Two ribs, so 600 a year, carry the tube bed of a bench instrument out beyond its legs. Along each rib, measured in mm from the tower wall, M6 screws enter legs below at -163 and 153, through a 2 mm base plate that is also held by an M4 screw at 40. Pillars with M4 threads stand on the rib at -30, -142, -205 and -355, and the tower's floor is held by M4 nuts at 14 and 130. Pillars and floor stand 20 mm above the base plate, which ends at -175 and has 9 mm holes under those of their screws that it covers. The bed's skin passes 15.5 mm from the rib's axis. A full outer tray puts 38 N on one rib at -296. The most heavily loaded leg, at -163, pushes up with 370 N, most of it from the tower. Solvent may splash the ribs.

The outer tray matters little: 38 N acting 133 mm beyond the leg gives 5 N m. The leg's 370 N, 177 mm from the tower's first screw, bends the rib with up to 65 N m, or about 83 MPa at the holes there, just over a third of the steel's yield. Height and access to the screws decide the shape.

I use 30 x 20 x 2 mm steel box section, sawn to 546 mm. It gives the 20 mm height directly and leaves 16 mm inside for screw heads. Every screw goes through one wall only, so tightening can't crush the tube. Leg screws drop through 11 mm holes in the top and seat on the lower wall. Pillar and tower screws enter through 9 mm holes below and seat under the upper wall. The M4 screw at 40 goes down like the leg screws.

All holes lie on the centre line, so a simple drill jig places them from above and below. Powder coating protects the steel from splashes.

The model, in build123d:

```python
"""Bed rib."""

from build123d import *

CLEAR = {2: 2.4, 3: 3.4, 4: 4.5, 5: 5.5, 6: 6.6, 8: 9}
PLATE = 2
UP = (0, 0, 1)
DOWN = (0, 0, -1)
FRONT = (1, 0, 0)
RIGHT = (0, 1, 0)
RIB_W = 30
RIB_H = 20
RIB_FROM = -380
RIB_TO = 166
LEG_Y = (-163, 153)
RIB_SCREW_Y = 40  # the base plate also hangs on the rib here
SHELL_SCREW_Y = (14, 130)
PILLAR_Y = (-30, -142, -205, -355)
LOW = (Align.CENTER, Align.CENTER, Align.MIN)
ACROSS = {"X": lambda u, v, w: Vector(w, u, v), "Y": lambda u, v, w: Vector(u, w, v), "Z": lambda u, v, w: Vector(u, v, w)}


def aim(point, way, x=None):
    """A place at the point with its z along the way."""
    return Location(Plane(origin=point, x_dir=x or (RIGHT if abs(way[0]) > 0.9 else FRONT), z_dir=way))


def boss(points, way, d, length, mode=Mode.ADD):
    with Locations(*[aim(p, way) for p in points]):
        Cylinder(d / 2, length, align=LOW, mode=mode)


def drill(points, way, d, depth):
    boss(points, way, d, depth, Mode.SUBTRACT)


def prism(axis, points, lo, hi, mode=Mode.ADD, radius=0):
    """An outline across the axis, extruded from lo to hi."""
    face = Face(Wire.make_polygon([ACROSS[axis](u, v, lo) for u, v in points]))
    extrude(face.fillet_2d(radius, face.vertices()) if radius else face, amount=hi - lo, dir=ACROSS[axis](0, 0, 1), mode=mode)


def window(axis, centre, size, lo, hi, radius=0, mode=Mode.SUBTRACT):
    prism(axis, [(centre[0] + a * size[0] / 2, centre[1] + b * size[1] / 2) for a, b in ((-1, -1), (1, -1), (1, 1), (-1, 1))], lo, hi, mode, radius)


with BuildPart() as rib:
    window("Y", (0, RIB_H / 2), (RIB_W, RIB_H), RIB_FROM, RIB_TO, 3, Mode.ADD)
    window("Y", (0, RIB_H / 2), (RIB_W - 2 * PLATE, RIB_H - 2 * PLATE), RIB_FROM, RIB_TO, 1)
    drill([(0, y, 0) for y in LEG_Y], UP, CLEAR[6], PLATE)
    drill([(0, y, RIB_H) for y in LEG_Y], DOWN, 11, PLATE)  # for the leg screws' heads
    drill([(0, y, RIB_H) for y in PILLAR_Y + SHELL_SCREW_Y], DOWN, CLEAR[4], PLATE)
    drill([(0, y, 0) for y in PILLAR_Y + SHELL_SCREW_Y], UP, 9, PLATE)  # for the heads of the pillar and tower screws
    drill([(0, RIB_SCREW_Y, 0)], UP, CLEAR[4], PLATE)
    drill([(0, RIB_SCREW_Y, RIB_H)], DOWN, 9, PLATE)  # for the rib screw's head

result = rib.part
```
